Three small gearheads drive three nested shafts in a robot's forearm. One plate carries them and closes the greased gear room behind. Positions are from the shafts' common axis, x across and y up.
- Gearheads on the rear, 79.5 mm out at 90°, −15° and 195°: pilot 40 × 3, four M5 threads on 52 mm, shaft 14.
- In front of each, a pinion's 25 × 37 × 7 bearing; tooth force up to 3 kN, shared with a far bearing.
- Centre front: 70 × 90 × 10 bearing, fitted by hand. Centre rear: seal 55 × 63 × 5 round a fixed 55 mm duct; air pressure pushes it forward.
- Gear case in front: M8 at (±52, 62) and (±48, −68); 6 mm dowels at (36, 70) and (−62, −52). Its room reaches 67 mm from the common axis, 22.5 mm from each pinion's and 14 mm from (±93, −27); its outline runs round circles of 28 mm radius at (0, 79.5), 20 mm at (±93, −27) and 9 mm at the screws.
- An M10 air nozzle on the rear at (−3, −62); its 8 mm stud is solid, and it blows out sideways.
- Passes a symmetrical housing mouth with corners at x/y 70/−88, 84/−66, 116/−62, 116/22, 92/38, 72/76, 42/86 and 40/120.
- 300 a year.

Everything here depends on centre distance, so one piece holds all the bores. I take 20 mm 6061 plate. At the centre the bearing and its relief take 11 mm from the front and the seal 6 mm from the rear, which leaves a web of 3 mm as the seal's shoulder. At each pinion, 7 mm of bearing and 4 mm of pilot leave 9 mm.

The laser cuts the outline, 3 mm inside the housing's mouth, and roughs the large holes undersize. Milling then finishes the seats from both sides.

Pinion bearings are pressed, in bores 0.016 mm under size. The centre bearing has an H7 bore, because it arrives already on its gear and must slide in. Gearhead screws enter from the front with their heads sunk 11 mm, clear of the gears, and clamp 9 mm of plate. The case's screws pass straight through. So does the nozzle's thread, and the solid stud, set in thread locker, shuts it against the grease.

Left open, four of the gearhead screws' counterbores would keep the plate from closing the gear room, so I plug them. The 10 mm counterbores at (±18.4, 97.9) reach 1.5 mm into the room and almost 3 mm past the outside of the case, so grease could creep out over the screw heads, under the case's wall. Those at (±95.2, −2.2) stop only 0.3 mm short of the outside. Each of these four takes an aluminium plug, 9.8 mm across and 5 mm long, set flush in sealant over the screw head before the case goes on. The 5 mm head leaves 6 mm of the counterbore, so 1 mm is left for sealant under the plug, and the case's wall, bedded in liquid gasket, holds the plug in. That makes 1200 plugs a year, and whoever changes a gearhead must drill its plugs, draw them out and set new ones.

The part in CadQuery (millimetres):

```python
"""Motor plate."""

import math
import cadquery as cq

DRAFT = 1.2
LEAD_IN = 0.5
TIGHT = 0.008
SLOPE = math.tan(math.radians(DRAFT))
CLEARANCE = {3: 3.4, 4: 4.5, 5: 5.5, 6: 6.6, 8: 9, 10: 11, 12: 13.5, 16: 18}
COUNTERBORE = {5: 10, 6: 11, 8: 15, 10: 18, 12: 20}
TUBE_GEAR = (1.5, 84, 0.03)  # module, teeth, backlash
WRIST_PINION = (1.5, 22, 0.03)
GEAR_BEARING = (70, 90, 10)
DUCT_D = 55
DUCT_SEAL = (DUCT_D, 63, 5)
DUCT_WAY = DUCT_D + 1
PLATE_THICK = 20
GEAR_CASE_BOLTS = [(52, 62), (-52, 62), (48, -68), (-48, -68)]
GEAR_CASE_DOWELS = [(36, 70), (-62, -52)]
PINION_REAR = (25, 37, 7)
PINION_R, PINION_ANGLES = TUBE_GEAR[0] * (TUBE_GEAR[1] + WRIST_PINION[1]) / 2, {4: 90, 5: -15, 6: 195}
GEARHEAD_PILOT = 40
GEARHEAD_BOLTS = 52
ARM_LANES = {"earth": (-29.5, 3.7), "air": (-3, 6)}  # x, bundle


def polar(r, angle):
    return r * math.cos(math.radians(angle)), r * math.sin(math.radians(angle))


def bolt_circle(centre, d, count, start=0):
    x, y = centre
    spokes = [polar(d / 2, start + 360 * k / count) for k in range(count)]
    return [(x + dx, y + dy) for dx, dy in spokes]


def rounded(points, inset=0):
    """The outline inside an anticlockwise polygon of rounded corners (x, y, r)."""
    profile = cq.Workplane("XY")
    for k, (x, y, r) in enumerate(points):
        here = cq.Vector(x, y, 0)
        a, b = ((cq.Vector(*points[i % len(points)][:2], 0) - here).normalized() for i in (k - 1, k + 1))
        half_angle = a.getAngle(b) / 2
        middle = (a + b).normalized()
        centre = here + middle * (r / math.sin(half_angle))
        reach = r / math.tan(half_angle)
        scale = 1 - math.copysign(inset / r, b.cross(a).z)  # a hollow corner grows
        spokes = (here + a * reach - centre, middle * -r, here + b * reach - centre)
        first, mid, last = ((p.x, p.y) for p in (centre + spoke * scale for spoke in spokes))
        profile = profile.lineTo(*first) if k else profile.moveTo(*first)
        profile = profile.threePointArc(mid, last)
    return profile.close()


def whole(half):
    """A section from its right half; top and bottom rise to the parting line for draft."""
    (x0, y0, _), (x1, y1, _) = half[0], half[-1]
    return [(0, y0 - x0 * SLOPE, 90), *half, (0, y1 + x1 * SLOPE, 90), *[(-x, y, r) for x, y, r in half[::-1]]]


BOX_MOUTH = [(70, -88, 10), (84, -66, 8), (116, -62, 8), (116, 22, 8), (92, 38, 8), (72, 76, 12), (42, 86, 6), (40, 120, 6)]
GEARHEADS = [polar(PINION_R, angle) for angle in PINION_ANGLES.values()]

bottom = cq.Workplane("XY")
top = cq.Workplane("XY", origin=(0, 0, PLATE_THICK))

plate = rounded(whole(BOX_MOUTH), inset=3).extrude(PLATE_THICK)

# bearing seat, H7: the bearing is pressed onto its gear first, and slides in with it
plate = plate.copyWorkplane(top).circle(GEAR_BEARING[1] / 2).cutBlind(-GEAR_BEARING[2])
# inner ring relief
plate = plate.copyWorkplane(top).circle(GEAR_BEARING[1] / 2 - 3).cutBlind(-GEAR_BEARING[2] - 1)
# duct seal: duct and purge air both push the seal onto its shoulder
plate = plate.copyWorkplane(bottom).circle(DUCT_SEAL[1] / 2).cutBlind(DUCT_SEAL[2] + 1)
# duct way
plate = plate.copyWorkplane(top).hole(DUCT_WAY)

# pinion bearings and gearhead pilots
plate = plate.copyWorkplane(top).pushPoints(GEARHEADS).hole(PINION_REAR[1] - 3)
plate = plate.copyWorkplane(top).pushPoints(GEARHEADS).circle(PINION_REAR[1] / 2 - TIGHT).cutBlind(-PINION_REAR[2])
plate = plate.copyWorkplane(bottom).pushPoints(GEARHEADS).circle(GEARHEAD_PILOT / 2).cutBlind(4)

# lead-ins of the seats, the only long round edges on the two faces
plate = (
    plate.faces(">Z or <Z")
    .edges("%CIRCLE")
    .filter(lambda edge: edge.Length() > 100)
    .chamfer(LEAD_IN)
)

# gearhead screws: four reach the gear case's outside, or nearly: a plug in sealant closes each over its screw head
plate = (
    plate.copyWorkplane(top)
    .pushPoints([hole for at in GEARHEADS for hole in bolt_circle(at, GEARHEAD_BOLTS, 4, 45)])
    .cboreHole(CLEARANCE[5], COUNTERBORE[5], PLATE_THICK - 9)
)
# purge nozzle, M10
plate = plate.copyWorkplane(top).pushPoints([(ARM_LANES["air"][0], -62)]).hole(10)
# dowels
plate = plate.copyWorkplane(top).pushPoints(GEAR_CASE_DOWELS).hole(6, 10)
# gear case bolts
plate = plate.copyWorkplane(top).pushPoints(GEAR_CASE_BOLTS).hole(CLEARANCE[8])

result = plate
```
